If a glider fails at depth, it drops a steel weight held by a wire that dissolves under current. This part locates the weight and lets it go. Datum: the weight's axis at its top face, mm.

- Weight: 60 across, 47.5 high, 4.5 × 45° chamfer on its top edge, and an 8.4 slot fore and aft across the top. It must not turn; a spring draws it upward with 60 N.
- Release: M12×1.5, 7 long, its shoulder 7.5 above the datum.
- Mounting: upright plate 35 ahead, two M5 screws at 28 either side, 6.5 below the datum.
- Room: an aerial tube 17.5 above, a float 36 behind. The fairing's skin lies 52 below, or 44 at 35 to either side, and rises toward the tail at 15°.
- The weight must leave in a dive or a climb.
- Flooded with sea water for weeks. 30 a year.

A weight that sticks is worse than none, so I chose acetal: it doesn't corrode, steel slides on it, and it carries no current away from the wire. It is milled from plate.

The pocket is 62.5 mm across, 1.25 mm clear all round. Only a 45° cone at its top touches the weight's chamfer. Under the spring's 60 N the cone centres the weight, so the wire is pulled and not bent.

Two reamed holes in the 7 mm roof take pressed 8 mm pins, which stand in the weight's slot and stop it turning. Two 6 mm holes let water in above the weight, so it isn't held by suction.

The outside is 70 mm wide, rounded aft and flat against the plate. The mouth is cut at 15° to follow the skin, which guides the weight as far out as the room allows.

CAD program (build123d, mm):

```python
"""Weight guide. The origin lies on the weight's axis, 0.5 above the weight's top face; x points forward, z up."""

from typing import NamedTuple
from build123d import *

class Thread(NamedTuple):
    d: float
    pitch: float

    @property
    def core(self):
        return round(self.d - self.pitch, 1)

    @property
    def root(self):
        return round(self.d - 1.4 * self.pitch, 1)


class Cut(NamedTuple):
    """One diameter of a hole: drilled, flat-bottomed, reamed, bored, tapped or milled into a rim."""

    kind: str
    d: float
    depth: float
    pitch: float = 0


class Holes(NamedTuple):
    """Like holes in one face; the plane's normal points out of the piece."""

    face: Plane
    at: list
    cuts: list


class Turned(NamedTuple):
    """Outside and bore as (diameter, z) with z rising, and outside threads as (thread, tip, end)."""

    outside: list
    inside: list = []
    studs: list = []


def drilled(d, depth):
    return [Cut("drill", d, depth)]


def sunk(d, depth):
    return [Cut("flat", d, depth)]


def reamed(d, depth, floor="drill", beyond=1):
    return [Cut(floor, d - 0.2, depth + beyond), Cut("ream", d, depth)]


def tapped(thread, depth, core=None, floor="drill"):
    return [Cut(floor, thread.core, core or depth + 2 * thread.pitch), Cut("tap", thread.d, depth, thread.pitch)]


def top(z):
    return Plane.XY.offset(z)


def under(z):
    """A face that looks down; its x runs against the piece's."""
    return Plane((0, 0, z), x_dir=(-1, 0, 0), z_dir=(0, 0, -1))


def side(normal, distance):
    """An upright face; its y is the piece's z."""
    return Plane(Vector(normal) * distance, x_dir=Vector(0, 0, 1).cross(Vector(normal)), z_dir=normal)


def paired(*points):
    return [(sign * x, y) for x, y in points for sign in (1, -1)]


M5 = Thread(5, 0.8)
M12, M16, M20, M24 = (Thread(d, 1.5) for d in (12, 16, 20, 24))
CAP_X = 374
PLATE_T = 8  # the upright plate
OIL_STROKE = 55  # this and the sizes down to BLADDER_ROOM only fix where the upright plate stands
CUFF_L = 11
FOLDS = 7
FOLD_PITCH = 12
BASE_T = 12
FOLLOWER_T = 11
FOLLOWER_AT = BASE_T + FOLDS * FOLD_PITCH + CUFF_L
BLADDER_ROOM = FOLLOWER_AT + FOLLOWER_T + OIL_STROKE
FRAME_X = CAP_X - BLADDER_ROOM - PLATE_T
WEIGHT_X = 158
WEIGHT_D = 60
WEIGHT_TOP = -29
GUIDE_W = 70
GUIDE_ROOF = 7
GUIDE_DEPTH = 53
GUIDE_LAND = 5
GUIDE_SLANT = 15
GUIDE_MOUTH = Plane((FRAME_X - WEIGHT_X, 0, -GUIDE_DEPTH), x_dir=(-1, 0, 0), z_dir=(0, 0, -1)).rotated((0, GUIDE_SLANT, 0))
GUIDE_SCREWS = paired((28, -36))
KEY_PIN = (8, 12)
KEY_PINS = paired((23, 0))
GUIDE_CONE = Turned([(WEIGHT_D, -GUIDE_LAND), (WEIGHT_D - 2 * GUIDE_LAND, 0)])
GUIDE_POCKET = Holes(under(-GUIDE_DEPTH), [(0, 0)], sunk(WEIGHT_D - 2 * GUIDE_LAND, GUIDE_DEPTH) + sunk(WEIGHT_D + 2.5, GUIDE_DEPTH - GUIDE_LAND))
KEY_HOLES = Holes(top(GUIDE_ROOF), KEY_PINS, reamed(KEY_PIN[0] - 0.05, GUIDE_ROOF + 3))
RELEASE_THREAD = Holes(under(0), [(0, 0)], tapped(M12, GUIDE_ROOF + 3))
GUIDE_THREADS = Holes(side((1, 0, 0), FRAME_X - WEIGHT_X), [(y, z - WEIGHT_TOP) for y, z in GUIDE_SCREWS], tapped(M5, 14))
BELOW = (Align.CENTER, Align.CENTER, Align.MAX)


def radii(outline):
    return [(d / 2, z) for d, z in outline]


def half_section(shape):
    """The half section of a turned piece, to be revolved about Z."""
    with BuildSketch(Plane.XZ) as section:
        for outline, mode in ((shape.outside, Mode.ADD), (shape.inside, Mode.SUBTRACT)):
            if outline:
                Polygon((-1, outline[0][1]), *radii(outline), (-1, outline[-1][1]), align=None, mode=mode)
        split(bisect_by=Plane.YZ)
    return section.sketch


def drill(*patterns):
    """Cuts hole patterns into the piece being built."""
    for pattern in patterns:
        with Locations(pattern.face), Locations(*pattern.at):
            for cut in pattern.cuts:
                if cut.kind == "cone":
                    Cone(0, cut.d / 2, cut.depth, align=BELOW, mode=Mode.SUBTRACT)
                else:
                    Cylinder(cut.d / 2, cut.depth, align=BELOW, mode=Mode.SUBTRACT)


def guide_outline():
    with BuildSketch(top(-GUIDE_DEPTH)) as outline:
        Circle(GUIDE_W / 2)
        Rectangle(FRAME_X - WEIGHT_X, GUIDE_W, align=(Align.MIN, Align.CENTER))
    return outline.sketch


GUIDE_VENTS = Holes(under(0), paired((13, 0)), drilled(6, GUIDE_ROOF + 1))

with BuildPart() as guide:
    extrude(guide_outline(), GUIDE_DEPTH + GUIDE_ROOF)
    drill(GUIDE_POCKET, RELEASE_THREAD, GUIDE_VENTS, KEY_HOLES, GUIDE_THREADS)
    revolve(half_section(GUIDE_CONE), Axis.Z, mode=Mode.SUBTRACT)
    split(bisect_by=GUIDE_MOUTH, keep=Keep.BOTTOM)

result = guide.part
```
